- Gives a bench plate a flat, threaded seat along the top of an upright steel rib in a welded frame.
- Datum: the frame's centre, along the rib.
- The rib is 12 mm thick. It has notches for drill and tap under the screw positions.
- The 8 mm bench plate lies on top. Its M6 screws come down at 420 and 775 mm, and two M6 bolts from a pedestal at 352 and 374 mm.
- Finished top face 8 mm above the rib, in one plane with the frame's other seats.
- The ribs may stray sideways by 3 mm in welding.
- Load: 0.9 kN down and about 430 N up at the pedestal's bolts.
- The frame is coated after machining. Eight flanges a year.

A 12 mm rib is too narrow for M6 threads that must meet a fixed pattern while the rib itself may stand 3 mm off. The flange is therefore 40 mm wide. At the worst offset a thread still has 14 mm of steel to the nearer edge.

It runs from 335 to 800 mm, past the first and last screws by 17 and 25 mm, so one strip serves bench and pedestal. It is mild steel, to weld to the rib.

Welding would spoil a finished face, so the strip is laser-cut from 12 mm plate and welded on blank. It is then faced to 8 mm together with the other seats, which leaves 4 mm to remove distortion. Only then are the four M6 holes drilled and tapped, with the bench's pattern as the jig. Before the frame is coated, the holes are plugged and the face is masked, as the coat would clog the threads and lie unevenly on the seat. Eight millimetres gives 1.3 diameters of thread, ample for 430 N.

The part in build123d (millimetres):

```python
"""Cradle flange."""

from build123d import *

UP = (0, 0, 1)
DOWN = (0, 0, -1)
HANG = (Align.CENTER, Align.CENTER, Align.MAX)
RIB_SCREWS = (420, 775)
FOOT_BOLTS = [(r, 0, 0) for r in (352, 374)]  # through the bench into a rib's flange
LAND = 8
FLANGE_SPAN = (335, 800)
FLANGE_WIDTH = 40


def seats(points, out=UP, lift=0):
    """A place at each point, with its z along the face's outward normal."""
    return [Plane(Vector(p) + Vector(out) * lift, z_dir=out).location for p in points]


def bore(points, out, d, depth):
    with Locations(*seats(points, out)):
        Cylinder(d / 2, depth, align=HANG, mode=Mode.SUBTRACT)


def plate(length, width, thick, radius, centre=(0, 0), z=0, mode=Mode.ADD):
    with BuildSketch(Plane.XY.offset(z)) as sketch:
        with Locations(centre):
            RectangleRounded(length, width, radius)
    extrude(sketch.sketch, thick, mode=mode)


with BuildPart() as part:
    plate(FLANGE_SPAN[1] - FLANGE_SPAN[0], FLANGE_WIDTH, LAND, 6, (sum(FLANGE_SPAN) / 2, 0))
    bore(FOOT_BOLTS + [(r, 0, 0) for r in RIB_SCREWS], DOWN, 6, LAND)

result = part.part
```
